Driven wheel on the propeller shaft of a toy quadcopter, 800,000 a year. Heights in mm from its lower face.

- Driver: nylon pinion, 9 teeth, module 0.3, 20°, profile shift +0.4, from −0.3 to 2.7 high, centres 9.75 apart. Reduction between 6 and 6.5.
- Output 0.0039 N m at 6,750 rpm.
- Shaft: a 3 mm head bears on the lower face. Above it the shaft is knurled to 2.08 for 4.5, then 1.96.
- A washer, 5 across, rests on top at 6.3 and passes 0.39 N of lift to the bearing.
- Two screws above the wheel, at 5.1 from the axis and 120° apart, with heads 3.2 across, must be driven from below with the wheel in place.
- Room: 18.6 across.
- Open to dust and grass from below.

Fifty-six teeth give 6.22:1. A profile shift of −0.25 suits the pinion's positive shift at the fixed centres, and the tips come to 17.2 mm across, inside the 18.6 mm room.

Acetal slides well on nylon and holds its size in damp air, so it is moulded in that. Three gates under the rim help it stay round.

The toothed rim is 1.8 mm wide on a 0.9 mm web, which keeps the rotor light. A 4.2 mm hub rises to the washer at 6.3 mm and is long enough to take the whole knurl. Its 2.0 mm bore is pressed on, with a countersink at the lower end.

Six 3.5 mm holes lie on the screws' circle. At 60° spacing both screws line up at once, and their heads pass through.

CAD program (build123d, mm):

```python
"""Main gear. ."""

import math
from build123d import *

RIB_DRAFT = 0.75
POD_SCREW_RADIUS = 5.1
MODULE = 0.3
GEAR_TEETH = 56
GEAR_SHIFT = -0.25
GEAR_BACKLASH = 0.055
GEAR_WIDTH = 1.8
GEAR_WEB = 0.9
GEAR_RIM_D = 14.2
GEAR_HUB_D = 4.2
GEAR_HUB = 6.3
GEAR_HOLES, GEAR_HOLE_D = 6, 3.5
BUSH_BORE = 2
UP = (Align.CENTER, Align.CENTER, Align.MIN)


def tan(degrees):
    return math.tan(math.radians(degrees))


def polar(radius, degrees):
    return radius * math.cos(math.radians(degrees)), radius * math.sin(math.radians(degrees))


def post(diameter, z0, z1, draft=RIB_DRAFT):
    """A round boss or core of that diameter at z0, which narrows toward z1."""
    way = Plane((0, 0, z0), z_dir=(0, 0, z1 - z0))
    return Solid.make_cone(diameter / 2, diameter / 2 - abs(z1 - z0) * tan(draft), abs(z1 - z0), way)


def spur(teeth, shift, backlash):
    """An involute outline, 20 degrees, with a tooth on +x."""
    pitch, pressure = MODULE * teeth / 2, math.radians(20)
    base, root, tip = pitch * math.cos(pressure), pitch - MODULE * (1.25 - shift), pitch + MODULE * (0.9 + shift)
    thickness = MODULE * (math.pi / 2 + 2 * shift * math.tan(pressure)) - backlash

    def flank(radius, side, turn):
        roll = math.acos(min(base / radius, 1))
        half = thickness / (2 * pitch) + math.tan(pressure) - pressure - math.tan(roll) + roll
        return polar(radius, turn + side * math.degrees(half))

    start, step, edges = max(base, root), 360 / teeth, []
    for turn in (k * step for k in range(teeth)):
        for side in (-1, 1):
            edges.append(Edge.make_three_point_arc(*(flank(r, side, turn) for r in (start, (start + tip) / 2, tip))))
            if root < base:
                edges.append(Edge.make_line(flank(root, side, turn), flank(base, side, turn)))
        edges.append(Edge.make_line(flank(tip, -1, turn), flank(tip, 1, turn)))
        edges.append(Edge.make_line(flank(root, 1, turn), flank(root, -1, turn + step)))
    return Face(Wire(edges))


with BuildPart() as part:
    extrude(spur(GEAR_TEETH, GEAR_SHIFT, GEAR_BACKLASH), amount=GEAR_WIDTH, dir=(0, 0, 1))
    add(post(GEAR_RIM_D, 0, GEAR_WIDTH - GEAR_WEB, 5), mode=Mode.SUBTRACT)
    add(post(GEAR_HUB_D, GEAR_WIDTH, GEAR_HUB))
    add(post(GEAR_HUB_D, GEAR_WIDTH, 0))
    with PolarLocations(POD_SCREW_RADIUS, GEAR_HOLES):
        Cylinder(GEAR_HOLE_D / 2, GEAR_WIDTH, align=UP, mode=Mode.SUBTRACT)
    Cylinder(BUSH_BORE / 2, GEAR_HUB, align=UP, mode=Mode.SUBTRACT)
    add(post(BUSH_BORE + 0.4, 0, 0.4, 30), mode=Mode.SUBTRACT)

result = part.part
```
